This ring stands still while a guide wheel turns around it on two rows of balls. A 7 mm g6 bolt passes through it and clamps it with 7 kN between spacers of 9.5 mm outside diameter; the clamped length is 11 mm, +0/−0.12.

From the ring's axis and mid-plane: the ball centres lie on a 12.3 mm circle, 1.85 mm to each side, seven balls of 3.175 mm a row. Contact lines lean 25° and spread towards the axis, with 0.003 mm of play along them. The worst row load is 507 N radial with 300 N of thrust.

Two cages of 11 mm bore circle the ring; touch neither. Near each end a rotating shield has a 10.3 mm bore, between 4.8 and 5.0 mm from the mid-plane. It must not rub, yet dust should find no way straight in along the axis. 200,000 a year.

Rolling balls need a hard race, so the ring is 100Cr6, turned from bar, hardened and ground, with honed raceways. It is one piece: both raceways are ground in one body, and no pair of halves has to be matched.

The raceways have a 1.65 mm radius, 0.52 of the ball, with centres offset along the 25° line. They leave 1.05 mm of wall over the bore. Shoulders of 10.4 mm diameter stand 0.65 mm high and clear the cages by 0.3 mm.

From 4.3 mm off the mid-plane the ring steps down to 10 mm diameter. That leaves 0.15 mm around the shield's bore, while the shoulder behind is 0.05 mm a side larger than that bore and blocks the straight path along the axis.

The end faces are flat from 7.6 to 9.8 mm diameter. Under the spacers that gives 25.5 mm², so the clamp presses with 275 MPa, which hardened steel carries easily.

The part in build123d (millimetres):

```python
"""Inner ring."""

from build123d import *

BORE_D = 7  # takes a pin of 7 g6 or h6
WIDTH = 11
EDGE_R = 0.3
BALL_D = 3.175  # 1/8 inch
PITCH_D = 12.3
ROW_Z = 1.85
RACE_R = 1.65
CONTACT_ANGLE = 25
PLAY = 0.003  # along the contact line: normal clearance, set by matching the balls' size to the rings
INNER_SHOULDER_D = 10.4
STEP_Z = 4.3  # from here the inner ring steps down under the shield's lip
STEP_L = 0.3
INNER_END_D = 10
INNER_EDGE = 0.1
FACE_Z = WIDTH / 2
RACE_SHIFT = Vector(RACE_R - BALL_D / 2 - PLAY / 2, 0).rotate(Axis.Z, -CONTACT_ANGLE)
INNER_RACE = Vector(PITCH_D / 2, ROW_Z) + RACE_SHIFT

with BuildPart() as ring:
    with BuildSketch(Plane.XZ) as section:
        with BuildLine():
            Polyline(
                (BORE_D / 2, 0), (INNER_SHOULDER_D / 2, 0), (INNER_SHOULDER_D / 2, STEP_Z), (INNER_END_D / 2, STEP_Z + STEP_L),
                (INNER_END_D / 2, FACE_Z), (BORE_D / 2, FACE_Z), close=True)
        make_face()
        fillet(section.vertices().sort_by_distance((BORE_D / 2, FACE_Z))[0], EDGE_R)
        chamfer(section.vertices().sort_by_distance((INNER_END_D / 2, FACE_Z))[0], INNER_EDGE)
        with Locations(INNER_RACE):
            Circle(RACE_R, mode=Mode.SUBTRACT)
        mirror(about=Plane.XZ)
    revolve(axis=Axis.Z)

result = ring.part
```
